This piece closes the open right end of a bent sheet cover at the front corner of a machine, and an air blow gun hangs on it.

Measured backward from the frame's front (y) and up from the floor (z):
- The cover's outer face runs through (82.55, 828.4), (0, 828.4), (-80, 803), (-80, 290) and (-2, 90). Its sheet is 1.9 mm, with 2 mm inside bend radius.
- The cheek sits inside that sheet and is welded to it; it reaches back to y 82.55.
- The gun's hook takes two M4 screws at y -57 and -33, z 765. They must be removable from outside, with no access behind.
- Hands brush past its edges.
- 200 a year.

Nothing here carries more than a blow gun and a tug on its hose, so the cheek is flat DC01 of 1.9 mm, the same as the cover. Equal sheets weld along the edge without one burning away first.

The laser cuts the outline to the cover's inner face, with its 2 mm radii, so the cheek drops in and locates itself for welding. The back is a straight edge at y 82.55, and the bottom is level.

An M4 thread in 1.9 mm would have fewer than three turns. Two 5.4 mm holes therefore take clinch nuts, which also answers the lack of access behind. The long cut edges are broken by 0.3 mm for the hands; the round holes stay sharp so that the nuts grip.

CAD program (CadQuery, mm):

```python
"""Corner cheek."""

import cadquery as cq


def both(size, middle=0):
    return (middle - size, middle + size)


SHEET = 1.9
BEND_R = 2
CLINCH_D = 5.4
EDGE = 0.3
POST_DEEP = 82.55
FRAME_LOW = 85
RIM_Z = 826.5
FRONT_Y = -80
CREASE_Z = 290
GUN_AT = (-45, 765)
HOOK_SCREW_Y = 12


def beside(line, t):
    """The corners of a bent sheet's inner face, t to the left of the line."""
    ways = [(cq.Vector(*b) - cq.Vector(*a)).normalized() for a, b in zip(line, line[1:])]
    far = []
    for point, a, b in zip(line, ways[:1] + ways, ways + ways[-1:]):
        shift = cq.Vector(-a.y - b.y, a.x + b.x) * (t / (1 + a.dot(b)))
        far.append((point[0] + shift.x, point[1] + shift.y))
    return far


FRONT_TOP = [(POST_DEEP, RIM_Z + SHEET), (0, RIM_Z + SHEET), (FRONT_Y, 803)]
FRONT_LOW = [(FRONT_Y, CREASE_Z), (-2, FRAME_LOW + 5)]

inside = beside(FRONT_TOP + FRONT_LOW, SHEET)

# The corners that lie in the bends of the front sheet are rounded
cheek = (
    cq.Workplane("YZ")
    .polyline([*inside, (POST_DEEP, inside[-1][1])])
    .close()
    .extrude(-SHEET)
    .edges("|X")
    .edges("not (>Y or <Z)")
    .fillet(BEND_R)
)

clinch_holes = (
    cq.Workplane("YZ")
    .pushPoints([(y, GUN_AT[1]) for y in both(HOOK_SCREW_Y, GUN_AT[0])])
    .circle(CLINCH_D / 2)
    .extrude(-SHEET)
)
cheek = cheek.cut(clinch_holes)

# The cut edges of a sheet that is too large to tumble are brushed;
# its round holes stay sharp, for clinch nuts and screw heads.
cheek = cheek.faces("|X").edges("%LINE").chamfer(EDGE)

result = cheek
```
